- Job: hold the lower ball bearing of an upright pump rotor, softly enough to keep its 1,000 Hz vibration out of the case. Sideways stiffness 50 to 500 N/mm.
- Heights are in mm from the pump's feet.
- Bearing: 19.00 mm outside, 6 mm wide, from 26.15 to 32.15, fitted from below.
- Pump base: bore 34.00 mm, ending above in a flat face at 34 with a 12 mm hole.
- Retaining nut: flat top at 26, bore 16.5 mm. A rubber damping ring, 20 mm bore and 1.5 mm cord, stands 0.4 mm out of it and must press on whatever moves with the bearing.
- Magnets pull the bearing up with 30 N, or about 40 N when warm. Knocks push it sideways.
- The bearing's heat must reach the base through this part.
- It works in oil and backing vacuum, and must be drawn out from beneath.
- Quantity: 2,000 a year.

A soft seat usually conducts heat badly, and this one has to do both jobs. It is a single ring of 7075-T6, in which three curved leaves join a hub to a clamped rim. Each leaf is 0.5 mm thick, 7.7 mm high and about 22.7 mm long. Together they pass heat at 22.7 / (3 x 0.13 x 0.5 x 7.7) = 15 K/W; stainless leaves would be about eight times worse. Sideways stiffness is estimated at 180 N/mm, to be tested.

The slots beside the leaves are 0.3 mm wide and close in a knock, before the leaves yield. Along the axis, the hub is 0.15 mm short of the rim at each end, so it floats between base and nut and then stops.

The bearing is pressed into the hub, 0.014 mm tight, against a lip above it, which takes the magnets' pull. The hub's flat underside meets the damping ring. Three 2.05 mm holes in the rim are tapped M2.5, for screws to draw it out by from beneath. In plain holes neither a screw nor a hook could grip, as the base shuts their upper ends.

The ring is turned and ground, and the slots are wire eroded from three start holes.

The model, in FreeCAD:

```python
"""Bearing support, the same way up as in the pump. Z = 0 is the rim's underside, 26 mm above the pump's feet."""

import FreeCAD as App
import Part
from FreeCAD import Vector
from math import cos, radians, sin

SUPPORT_R = 17
SUPPORT_H = 8
SUPPORT_RIM_R = 13.9
FLOAT = 0.15
PULLER_R = 15
BEARING = (4, 5.75, 9.5, 6)
LEAF_R, LEAF_T, LEAF_SLOT, LEAF_ARC, START_HOLE = 12.5, 0.5, 0.3, 112, 1.8  # 180 N/mm sideways, 15 K/W; the slots close before the leaves yield
RACE_STOP_R = 8.25


def profile(*points):
    """A closed (radius, height) outline, to be revolved about Z."""
    corners = [Vector(r, 0, z) for r, z in points]
    return Part.Face(Part.makePolygon(corners + corners[:1]))


def polar(r, angle):
    return Vector(r * cos(radians(angle)), r * sin(radians(angle)), 0)


SUPPORT_FIT_R, RACE_SEAT_R, PULLER_D = SUPPORT_R - 0.01, BEARING[2] - 0.007, 2.05  # the puller holes are tapped M2.5
SUPPORT_OUTSIDE = [(SUPPORT_FIT_R, 0), (SUPPORT_FIT_R, SUPPORT_H - 0.5), (SUPPORT_FIT_R - 0.5, SUPPORT_H)]
SUPPORT_SEAT = [(SUPPORT_RIM_R, 0), (SUPPORT_RIM_R - 0.4, FLOAT), (RACE_SEAT_R + 0.2, FLOAT), (RACE_SEAT_R, FLOAT + 0.4),
                (RACE_SEAT_R, FLOAT + BEARING[3]), (RACE_STOP_R, FLOAT + BEARING[3])]
SUPPORT_BACK = [(SUPPORT_RIM_R, SUPPORT_H), (SUPPORT_RIM_R - 0.4, SUPPORT_H - FLOAT), (RACE_STOP_R, SUPPORT_H - FLOAT)]
PULLER_HOLES = [polar(PULLER_R, 60 + 120 * i) for i in range(3)]


def arc_slot(r, start, end):
    """A round-ended slot along an arc about Z, as high as the support."""
    inner, outer, middle = r - LEAF_SLOT / 2, r + LEAF_SLOT / 2, (start + end) / 2
    start_tip = polar(r, start) + polar(LEAF_SLOT / 2, start - 90)
    end_tip = polar(r, end) + polar(LEAF_SLOT / 2, end + 90)
    outline = Part.Wire([
        Part.Arc(polar(outer, start), polar(outer, middle), polar(outer, end)).toShape(),
        Part.Arc(polar(outer, end), end_tip, polar(inner, end)).toShape(),
        Part.Arc(polar(inner, end), polar(inner, middle), polar(inner, start)).toShape(),
        Part.Arc(polar(inner, start), start_tip, polar(outer, start)).toShape(),
    ])
    return Part.Face(outline).extrude(Vector(0, 0, SUPPORT_H))


def support_slot():
    """One of three slots; between its ends and its neighbours' stand the leaf springs."""
    step = (LEAF_T + LEAF_SLOT) / 2
    start_hole = Part.makeBox(START_HOLE, START_HOLE, SUPPORT_H,
                              Vector(LEAF_R - START_HOLE / 2, -START_HOLE / 2, 0))
    upright = [e for e in start_hole.Edges if e.BoundBox.ZLength > SUPPORT_H / 2]
    start_hole = start_hole.makeFillet(0.3, upright)  # the wire is threaded here
    return start_hole.multiFuse([arc_slot(LEAF_R - step, -LEAF_ARC, 0), arc_slot(LEAF_R + step, 0, LEAF_ARC)])


support = profile(*SUPPORT_OUTSIDE, *SUPPORT_BACK, *SUPPORT_SEAT[::-1]).revolve(Vector(0, 0, 0), Vector(0, 0, 1), 360)
support = support.cut([Part.makeCylinder(PULLER_D / 2, SUPPORT_H, p) for p in PULLER_HOLES])
slot = support_slot()
support = support.cut([slot.rotated(Vector(0, 0, 0), Vector(0, 0, 1), 120 * i) for i in range(3)])

result = support
Part.show(result)
```
